The liftwheel carries the load chain of a 2 t hoist and is turned by a gear. Measure along the axis from the chain's middle plane, in mm.

- Chain: wire 8, pitch 24, width 27, links alternately flat and upright; four flat links to a turn.
- Ball bearings 35 x 62 x 14, from 17.1 to 31.1 on both sides; inner rings 43.6 outside.
- Behind: a gear with a hexagonal bore, 30 across flats, from 31.1 to 58.1, held by a 28 x 1.5 circlip. The gear's hub is recessed to 62.6.
- Through the middle: a drive shaft, up to 20.5 across. Its collar ends at 19.4 in front; from there the shaft is 18 across and runs in a needle bearing, 24 outside, from 23 to 35. A brake disc begins at 36.

The chain pulls with up to 31 kN in an overloaded lift, and with 50 kN on the slack side if someone hauls on at the end of travel. About 2 rpm, oiled chain, 4,000 a year.

Four pockets fix the links' circle: flat links lie 27.3 mm from the axis, upright ones 30.6. From this follow a pocket floor at 23.2 mm, 0.1 under the link, and a groove 33 mm across and 9.6 wide, which clears the upright links by 0.6.

Each pocket is 41.5 x 28 mm for a link of 40 x 27. The flanks lean out by 30 degrees, so that a link can swing in. The teeth rise from the floor with a 3 mm radius, less than the wire's 4, so the link still seats and the root has no notch.

Wheel, journals and hexagon are one piece, so the hexagon is the only joint that has to pass the torque. Its bore is 21 mm. At 50 kN on one side and 20 on the other, each journal bends by 35 kN x 7 mm, about 67 MPa. The torque weighs more: 31 kN x 30.6 mm is 949 N m. Reckoned as a ring of 29.9 by 21 mm, the hexagon shears at about 240 MPa, as hard on the steel as 416 MPa of tension. The core yields near 600 MPa, so it holds.

The links rub under load, so I forge 16MnCr5, turn and mill it, case harden it and grind the bearing seats.

CAD program (FreeCAD, mm):

```python
"""Liftwheel."""

import math
import FreeCAD as App
import Part
from FreeCAD import Vector

PLATE_IN = 21
LOAD_WIRE, LOAD_PITCH = 8, 24  # EN 818-7
LOAD_POCKETS = 4


def pitch_radii(wire, pitch, pockets):
    """How far the middles of the flat and of the upright links lie from a pocket wheel's axis."""
    flat, upright, turn = (pitch + wire) / 2, (pitch - wire) / 2, math.pi / pockets
    return (upright + flat * math.cos(turn)) / math.sin(turn), (flat + upright * math.cos(turn)) / math.sin(turn)


LOAD_FLAT_R = pitch_radii(LOAD_WIRE, LOAD_PITCH, LOAD_POCKETS)[0]
BEARING_BORE = 35
BEARING_RACE = 43.6
BEARING_W = 14
SNAP_AT = 2.1
SNAP_T = 1.7
NEEDLE_BORE, NEEDLE_D, NEEDLE_W = 18, 24, 12  # HK1812
SEAT_GRIP = 0.03  # of the outer rings in their bores
JOURNAL_D, BEARING_IN = BEARING_BORE + 0.01, PLATE_IN - 0.1 - SNAP_T - SNAP_AT  # k5
JOURNAL_END = BEARING_IN + BEARING_W
LIFT_D, LIFT_W, LIFT_BORE, LIFT_WEB, NEEDLE_Z = 69, 33.2, 21, 20, 23
LIFT_GROOVE_D, LIFT_GROOVE_W = 33, 9.6
POCKET_L, POCKET_W, POCKET_R = 41.5, 28, 3  # the teeth rise from the floor with a radius a little under that of the chain's wire
FLARE_L, FLARE_W, FLARE_R, FLARE_ANGLE = 39, 17.5, 6, 30  # from the pocket's floor: the flanks along which a link comes in
POCKET_FLOOR = LOAD_FLAT_R - LOAD_WIRE / 2 - 0.1
POCKET_H = LIFT_D / 2 + 1 - POCKET_FLOOR  # out past the rim
HEX_AF, HEX_L, HEX_PLAY, CLIP_SEAT, CLIP_GROOVE, CLIP_T = 30, 27, 0.07, 28, 26.6, 1.5  # DIN 471 28 x 1.5
HEX_Z = -JOURNAL_END - HEX_L
CLIP_Z = HEX_Z - 0.1 - CLIP_T
DISC_Z = NEEDLE_Z + NEEDLE_W + 1


def turned(*section):
    """A round body from the corners of its section: (diameter, z), with a chamfer as a third size."""
    corners = [Vector(d / 2, 0, z) for d, z, *_ in section]
    points = []
    for i, corner in enumerate(corners):
        if len(section[i]) == 3:
            size = section[i][2]
            for neighbour in (corners[i - 1], corners[(i + 1) % len(corners)]):
                points.append(corner + (neighbour - corner).normalize() * size)
        else:
            points.append(corner)
    half = Part.Face(Part.makePolygon(points + points[:1]))
    return half.revolve(Vector(0, 0, 0), Vector(0, 0, 1), 360)


def liftwheel_blank():
    side, groove, back, front, shoulder = LIFT_W / 2, LIFT_GROOVE_W / 2, CLIP_Z - 2.8, DISC_Z - 0.4, BEARING_RACE - 1.6
    return turned((LIFT_BORE, back, 0.5), (CLIP_SEAT, back, 0.5), (CLIP_SEAT, CLIP_Z), (CLIP_GROOVE, CLIP_Z),
                  (CLIP_GROOVE, HEX_Z), (JOURNAL_D, HEX_Z, 0.5), (JOURNAL_D, -BEARING_IN), (shoulder, -BEARING_IN),
                  (shoulder, -side), (LIFT_D, -side, 0.5), (LIFT_D, -groove), (LIFT_GROOVE_D, -groove), (LIFT_GROOVE_D, groove),
                  (LIFT_D, groove), (LIFT_D, side, 0.5), (shoulder, side), (shoulder, BEARING_IN), (JOURNAL_D, BEARING_IN),
                  (JOURNAL_D, front, 0.5), (NEEDLE_D - SEAT_GRIP, front, 0.5), (NEEDLE_D - SEAT_GRIP, NEEDLE_Z), (NEEDLE_BORE + 0.5, NEEDLE_Z),
                  (NEEDLE_BORE + 0.5, LIFT_WEB), (LIFT_BORE, LIFT_WEB))


def slot_outline():
    """The pocket's outline on its floor."""
    x, y, r = POCKET_FLOOR, (POCKET_L - POCKET_W) / 2, POCKET_W / 2
    return Part.Wire([
        Part.Arc(Vector(x, y, -r), Vector(x, y + r, 0), Vector(x, y, r)).toShape(),
        Part.LineSegment(Vector(x, y, r), Vector(x, -y, r)).toShape(),
        Part.Arc(Vector(x, -y, r), Vector(x, -y - r, 0), Vector(x, -y, -r)).toShape(),
        Part.LineSegment(Vector(x, -y, -r), Vector(x, y, -r)).toShape(),
    ])


def flare_outline(height):
    """The outline between the flanks at a height over the pocket's floor."""
    x, y, z = POCKET_FLOOR + height, FLARE_L / 2 - FLARE_R, FLARE_W / 2 - FLARE_R
    r = FLARE_R + height * math.tan(math.radians(FLARE_ANGLE))
    arcs = []
    for i, (cy, cz) in enumerate([(y, z), (-y, z), (-y, -z), (y, -z)]):
        angles = [math.radians(90 * i + a) for a in (0, 45, 90)]
        arcs.append([Vector(x, cy + r * math.cos(a), cz + r * math.sin(a)) for a in angles])
    edges = []
    for i, arc in enumerate(arcs):
        edges.append(Part.Arc(*arc).toShape())
        edges.append(Part.LineSegment(arc[2], arcs[(i + 1) % 4][0]).toShape())
    return Part.Wire(edges)


def round_foot(room):
    """The room over a pocket's floor, with its walls rounded at the foot."""
    return room.makeFillet(POCKET_R, [e for e in room.Edges if e.BoundBox.XMax < POCKET_FLOOR + 0.1])


def around(shape):
    """A copy of the shape for each pocket."""
    return [shape.rotated(Vector(0, 0, 0), Vector(0, 0, 1), i * 360 / LOAD_POCKETS) for i in range(LOAD_POCKETS)]


bed = round_foot(Part.Face(slot_outline()).extrude(Vector(POCKET_H, 0, 0)))
flanks = round_foot(Part.makeLoft([flare_outline(0), flare_outline(POCKET_H)], True, True))

wheel = liftwheel_blank()
for room in (bed, flanks):
    wheel = wheel.cut(around(room)).removeSplitter()

hex_r = (HEX_AF / 2 - HEX_PLAY) / math.cos(math.pi / 6)
hex_angles = [math.radians(60 * i - 180 / LOAD_POCKETS) for i in range(6)]
hex_points = [Vector(hex_r * math.cos(a), hex_r * math.sin(a), HEX_Z) for a in hex_angles]
hexagon = Part.Face(Part.makePolygon(hex_points + hex_points[:1])).extrude(Vector(0, 0, HEX_L))
wheel = wheel.cut(Part.makeCylinder(BEARING_BORE, HEX_L, Vector(0, 0, HEX_Z)).cut(hexagon))

result = wheel.removeSplitter()
Part.show(result)
```
